- Closes the belly of a tracked robot's hull and the lower part of both ends. It is taken off to reach the drives.
- Datum: x from the centre plane, y from mid-length, z from the ground.
- Two side walls, outer faces at x = ±56, 7.94 thick. Lower edges at z = 28, ends at y = ±318, corners of 7 mm radius.
- M4 threads in their edges at x = ±52: below at y = ±88 and ±263, at each end at z = 58.
- The end walls begin at z = 70.3.
- Four M4 posts for electronics stand inside at x = ±39, y = ±98.
- The flipper drives lie between the walls, with the undersides of their motors and gear cases at z = 29.9.
- The 68 kg robot may come to rest on a stone: 670 N at one spot.
- Dust, grit, scraping. 2 a year.

One sheet folded up at both ends closes belly and corners without a joint where the robot scrapes. It is laser-cut from 3.04 mm 5052-H32, an alloy that folds well, and bent twice to 6 mm inside radius, just tighter than the walls' corners. The upturned ends reach z = 70, leaving a 0.3 mm seam to the end walls.

The sheet spans 96 mm between the walls. Taking a strip as wide as that span, 670 N in the middle gives 670 × 96 / 4 = 16 N m and about 110 MPa. The strip sinks 670 × 96³ / (48 × 70 000 × 225) = 0.8 mm, and 1.1 mm is left to the flipper drives. Sheet of 2.28 mm, as in the end walls, would be around yield at about 190 MPa and sink 1.9 mm, the whole gap, so a dent would press on a motor or gear case. The thicker sheet costs 0.16 kg, 0.8 mm of ground clearance and a step of 0.8 mm at the seams. A sharp stone may still dent the pan, and a harder knock bend it; it is changed by undoing twelve edge screws and four post screws.

All sixteen holes are 4.5 mm. The width is 112 mm, flush with the walls.

CAD program (CadQuery, mm):

```python
"""Floor pan, drawn in the side view: x here is the robot's y, y is its z, and z is its x."""

import cadquery as cq

BOTH = (1, -1)
SHEET = 3.04
WALL = 7.94
CLEAR = {3: 3.4, 4: 4.5, 5: 5.5, 6: 6.6, 8: 9.0}
HULL_X = 56
BELLY_Z = 28
NOSE_Y = 318
PAN_TOP = 70
PAN_R = 6
PAN_SCREWS = [(0, 12), (1, 55), (1, 230), (1, 406), (1, 581), (2, 30)]  # (leg of the line, distance along it)
SEAM_X = HULL_X - WALL / 2
TRAY_POSTS = [(x, y) for x in (-39, 39) for y in (-98, 98)]


def trough(t):
    """A block with rounded bottom corners, t larger than the inside of the pan."""
    return (
        cq.Workplane("XY", origin=(0, BELLY_Z - t, 0))
        .box(2 * (NOSE_Y + t), PAN_TOP - BELLY_Z + t, 2 * HULL_X, centered=(True, False, True))
        .edges("|Z and <Y")
        .fillet(PAN_R + t)
    )


def drill(plane, origin, points, d):
    return cq.Workplane(plane, origin=origin).pushPoints(points).circle(d / 2).extrude(2 * SHEET, both=True)


# The pan is thicker than the end walls, so that a stone under it doesn't press it onto the flipper drives
pan = trough(SHEET).cut(trough(0))

front, *belly, rear = [distance for leg, distance in PAN_SCREWS]
belly_holes = [(NOSE_Y - distance, s * SEAM_X) for distance in belly for s in BOTH]
belly_holes += [(y, x) for x, y in TRAY_POSTS]
end_holes = [(0, s * SEAM_X) for s in BOTH]

pan = (
    pan.cut(drill("XZ", (0, BELLY_Z, 0), belly_holes, CLEAR[4]))
    .cut(drill("YZ", (NOSE_Y, PAN_TOP - front, 0), end_holes, CLEAR[4]))
    .cut(drill("YZ", (-NOSE_Y, BELLY_Z + rear, 0), end_holes, CLEAR[4]))
)

result = pan
```
